Background: this lid closes the middle of a toy quadcopter's hull and carries its decorative bodywork. Positions in mm from the centre between the rotors; z from the floor, +y aft.

- It stands on the hull's flat flange at z = 31.5.
- Two 1.4 x 7 screws at (±23, -2) go down into the hull and need 3.5 of thread below the flange's top.
- Motor leads loop up to z = 33 beneath it.
- Fairings stand on both sides; their inner faces run through (±21.7, -22), (±28.2, 12) and (±31, 18).
- Two engine cowls sit on top at z = 37, with 2 mm pegs at (±6, 17). A bulkhead in front of them has a tab 8 x 1.1 at y = -1.65.
- The outer shell stands on its top, runs down over its front and rear slopes, and is glued there.
- The bodywork weighs under 10 g; a hard landing makes that 0.5 N.
- Yearly need: 100,000.

The loads are small, so weight and glued joints decide: ABS, injection moulded as an open box with 1.1 mm walls. ABS also bonds well to ABS bodywork.

The top lies at z = 37, which leaves an inside height to z = 35.9, clear of the leads. The flanks lean inward and clear the fairings by 0.2 mm at the closest.

Each screw sits in a well 3.2 mm across, with its head at z = 35. That gives 7 − 3.5 = 3.5 mm of thread in the hull. Below the head a column runs down to the flange, so tightening the screw squeezes the column and doesn't bend the lid. A closed well would leave a wall only 0.39 mm thick toward the flank at the top, too thin to be sure that the ABS fills it. So each well opens through the flank in a notch 2.7 mm wide, down to the head's seat. Beside the notch at least 0.8 mm of ABS is left, which fills over so short a way, and the screws stay at (±23, -2), where the hull takes them.

Holes of 2.3 mm take the cowls' pegs, and a slot of 8.2 × 1.3 mm takes the bulkhead's tab. A tapered bar, 2.4 mm wide at its foot, runs aft along the centre line, and there is a 20 × 14 mm opening at y = −13.

The part in CadQuery (millimetres):

```python
"""Deck."""

import math
import cadquery as cq

WALL, COVER_WALL = 1.0, 1.1
DRAFT = 1.0
GAP = 0.2  # play of the bulkhead's tab in its slot, both sides together
CLEAR_D = 1.7
WELL_D = 3.2
WELL_NOTCH_W = 2.7
PEG_HOLE_D = 2.3
BOOM_W = 3
BOOM_Z = 29
SOCKET_W = BOOM_W + 2 * WALL
SOCKET_TOP = BOOM_Z + SOCKET_W / 2
HULL_TOP = SOCKET_TOP
DECK_SCREW, DECK_SCREW_Z = (23, -2), 35
DECK_Z, DECK_SKIRT = 37, 0.8
DECK_FOOT = [(15, -26.5), (22.2, -28.5), (21.5, -22), (28, 12), (30.5, 18), (29.5, 21), (20, 24.5), (4, 26)]
DECK_TOP = [(15, -22.5), (21.5, -25.5), (21.2, -22), (27.7, 12), (26.5, 14.5), (23.5, 16), (19, 22.5), (4, 24.5)]
DECK_OPENING = (20, 14, -13)  # width, length, y
TAIL_W, TAIL_Y, TAIL_H = 2.4, (13, 30), 1
THRUSTER_PEG = (6, 17)
BULKHEAD_Y = -2.2
BULKHEAD_TAB = 8


def tan(degrees):
    return math.tan(math.radians(degrees))


def both_sides(half):
    """A closed outline from its right half, which is listed anticlockwise."""
    return [*half, *[(-x, y) for x, y in reversed(half)]]


def pair(point):
    return [point, (-point[0], point[1])]


def inset(corners, by):
    """An anticlockwise outline with each side moved inward."""
    moved = []
    for before, here, after in zip([corners[-1], *corners], corners, [*corners[1:], corners[0]]):
        a, b = [cq.Vector(p[1] - q[1], q[0] - p[0]).normalized() for p, q in ((before, here), (here, after))]
        point = cq.Vector(*here) + (a + b) * (by / (1 + a.dot(b)))
        moved.append((point.x, point.y))
    return moved


def skin(sections, ruled=True):
    """A loft through closed outlines in space."""
    return cq.Solid.makeLoft([cq.Wire.makePolygon(corners, close=True) for corners in sections], ruled)


def block(foot, z0, top, z1):
    """A drafted block from one outline in plan to another."""
    return skin([[(x, y, z) for x, y in outline] for outline, z in ((foot, z0), (top, z1))])


def slab(x0, x1, y0, y1, z0, z1, draft=DRAFT):
    """An oblong that tapers from z0 toward z1."""
    outline = [(x0, y0), (x1, y0), (x1, y1), (x0, y1)]
    return block(outline, z0, inset(outline, abs(z1 - z0) * tan(draft)), z1)


def post(x, y, d, z0, z1, draft=DRAFT):
    """A round boss or pin at x, y, d across at z0, that tapers toward z1."""
    way = 1 if z1 > z0 else -1
    height = abs(z1 - z0)
    return cq.Solid.makeCone(
        d / 2, d / 2 - height * tan(draft), height, cq.Vector(x, y, z0), cq.Vector(0, 0, way)
    )


def deck_body(wall=0.0):
    foot, top = [inset(both_sides(outline), wall) for outline in (DECK_FOOT, DECK_TOP)]
    levels = [(foot, HULL_TOP), (inset(foot, 0.02), HULL_TOP + DECK_SKIRT - wall / 2), (top, DECK_Z - wall)]
    return skin([[(x, y, z) for x, y in outline] for outline, z in levels])


deck = (
    cq.Workplane(obj=deck_body())
    # the tail bar between the thrusters
    .union(cq.Workplane(obj=slab(-TAIL_W / 2, TAIL_W / 2, *TAIL_Y, HULL_TOP, DECK_Z + TAIL_H, 3 * DRAFT)))
    .cut(cq.Workplane(obj=deck_body(COVER_WALL)))
)
for x, y in pair(DECK_SCREW):
    boss = cq.Workplane(obj=post(x, y, WELL_D + 2 * WALL, DECK_Z, HULL_TOP))
    deck = deck.union(boss.intersect(cq.Workplane(obj=deck_body(WALL / 2))))
for x, y in pair(DECK_SCREW):
    deck = deck.cut(cq.Workplane(obj=post(x, y, WELL_D, DECK_Z, DECK_SCREW_Z)))
    deck = deck.cut(cq.Workplane(obj=post(x, y, CLEAR_D + 0.05, HULL_TOP, DECK_SCREW_Z)))
# a notch opens each well through the flank, where a wall would be too thin to fill
for x, y in pair(DECK_SCREW):
    notch = slab(*sorted((x, 1.2 * x)), y - WELL_NOTCH_W / 2, y + WELL_NOTCH_W / 2, DECK_Z, DECK_SCREW_Z)
    deck = deck.cut(cq.Workplane(obj=notch))

opening = (
    cq.Workplane("XY", origin=(0, DECK_OPENING[2], DECK_Z))
    .rect(*DECK_OPENING[:2])
    .extrude(-COVER_WALL)
    .edges("|Z")
    .fillet(2)
)
peg_holes = (
    cq.Workplane("XY", origin=(0, 0, DECK_Z))
    .pushPoints(pair(THRUSTER_PEG))
    .circle(PEG_HOLE_D / 2)
    .extrude(-COVER_WALL)
)
tab_slot = (
    cq.Workplane("XY", origin=(0, BULKHEAD_Y + COVER_WALL / 2, DECK_Z))
    .rect(BULKHEAD_TAB + GAP, COVER_WALL + GAP)
    .extrude(-COVER_WALL)
)

result = deck.cut(opening).cut(peg_holes).cut(tab_slot)
```
